Standing loose on a stirrer hotplate, this part heats a round 250 mL flask, 85 mm across and up to 1 mm more or less as blown, which must lift straight out. The plate is 135 mm across and can reach 310 °C; its magnet has to turn a stir bar inside the flask, about 300 W should pass with little drop in temperature, and a cracked flask must not spill its batch of up to 75 mL onto the plate. A probe 3 mm thick reports the temperature close to the glass, nobody is present while it runs, and ten are made a year.

Aluminium conducts well and isn't magnetic, so the stirrer's field gets through. I turn the block from 6061 bar, 75 mm high.

The cup is a sphere of 43 mm radius, 0.5 more than the flask's, centred 6 mm above the rim. The flask sits nearly to its middle and still lifts out. At the bottom the cup runs into a 25 mm well with a drill's point; the glass rests on the well's edge. The cup is blind, with 35 mm of metal below it, and holds about 130 mL to the rim, so a spilt batch stays inside.

The foot is 116 mm across and lies wholly on the plate. Above it the block narrows to a waist of 72 mm, which removes metal that would only slow the heating. The waist passes enough heat: 300 W over 30 mm of it costs about 13 K.

The probe's hole is 3.2 mm wide and 28 deep, 49 mm from the axis, with just under 5 mm of metal between it and the cup at the rim. How well the bar follows at this height must be tried.

The model, in FreeCAD:

```python
"""Heating block. Takes a 250 mL round flask; z = 0 stands on the plate."""

import FreeCAD as App
import Part
from FreeCAD import Vector
from math import cos, radians, sin, sqrt, tan

FLASK_R = 42.5
HEATER_H, HEATER_R, HEATER_FOOT_R, HEATER_FOOT_T = 75, 61, 58, 8
HEATER_WAIST_R, HEATER_COVE, HEATER_BLEND_ANGLE = 36, 15, radians(57)  # cove and bowl touch at this angle
HEATER_WAIST_Z = HEATER_FOOT_T + HEATER_COVE
HEATER_BLEND = (HEATER_WAIST_R + HEATER_COVE * (1 - cos(HEATER_BLEND_ANGLE)), HEATER_WAIST_Z + HEATER_COVE * sin(HEATER_BLEND_ANGLE))
HEATER_BOWL = (HEATER_R - HEATER_BLEND[0]) / (1 - cos(HEATER_BLEND_ANGLE))
HEATER_RIM_Z = HEATER_BLEND[1] + HEATER_BOWL * sin(HEATER_BLEND_ANGLE)
HEATER_CUP_R, HEATER_CUP_Z = FLASK_R + 0.5, 81  # blown flasks differ by 1 across
HEATER_WELL, HEATER_WELL_ANGLE = 25, 140  # the cup is blind and keeps a spill off the plate: it runs out into a drill's point
HEATER_WELL_Z = HEATER_CUP_Z - sqrt(HEATER_CUP_R**2 - HEATER_WELL**2 / 4)
HEATER_WELL_TIP = HEATER_WELL_Z - HEATER_WELL / 2 / tan(radians(HEATER_WELL_ANGLE / 2))
PROBE_HOLE = 3.2
PROBE_DEPTH = 28
PROBE_R, PROBE_ANGLE = 49, 80
PROBE_AT = (PROBE_R * cos(radians(PROBE_ANGLE)), PROBE_R * sin(radians(PROBE_ANGLE)))


def line(*points):
    """Straight edges through (r, z) corners."""
    return Part.makePolygon([Vector(r, 0, z) for r, z in points]).Edges


def arc(*points):
    """An arc through three (r, z) points."""
    return [Part.Arc(*[Vector(r, 0, z) for r, z in points]).toShape()]


foot_end = (HEATER_WAIST_R + HEATER_COVE, HEATER_FOOT_T)
well_edge = (HEATER_WELL / 2, HEATER_WELL_Z)
cup_edge = (sqrt(HEATER_CUP_R**2 - (HEATER_CUP_Z - HEATER_H)**2), HEATER_H)
cup_mid = (HEATER_CUP_R * cos(radians(45)), HEATER_CUP_Z - HEATER_CUP_R * sin(radians(45)))
rim = (HEATER_R, HEATER_RIM_Z)
bowl_mid = (HEATER_R - HEATER_BOWL * (1 - cos(HEATER_BLEND_ANGLE / 2)), HEATER_RIM_Z - HEATER_BOWL * sin(HEATER_BLEND_ANGLE / 2))

section = Part.Wire(
    line(foot_end, (HEATER_FOOT_R - 1, HEATER_FOOT_T), (HEATER_FOOT_R, HEATER_FOOT_T - 1), (HEATER_FOOT_R, 1), (HEATER_FOOT_R - 1, 0), (0, 0),
         (0, HEATER_WELL_TIP), well_edge)
    + arc(well_edge, cup_mid, cup_edge)
    + line(cup_edge, (HEATER_R - 1, HEATER_H), (HEATER_R, HEATER_H - 1), rim)
    + arc(rim, bowl_mid, HEATER_BLEND)
    + arc(HEATER_BLEND, (HEATER_WAIST_R, HEATER_WAIST_Z), foot_end)
)
block = Part.Face(section).revolve(Vector(0, 0, 0), Vector(0, 0, 1), 360)
probe = Part.makeCylinder(PROBE_HOLE / 2, PROBE_DEPTH, Vector(*PROBE_AT, HEATER_H - PROBE_DEPTH))

result = block.cut(probe)
Part.show(result)
```
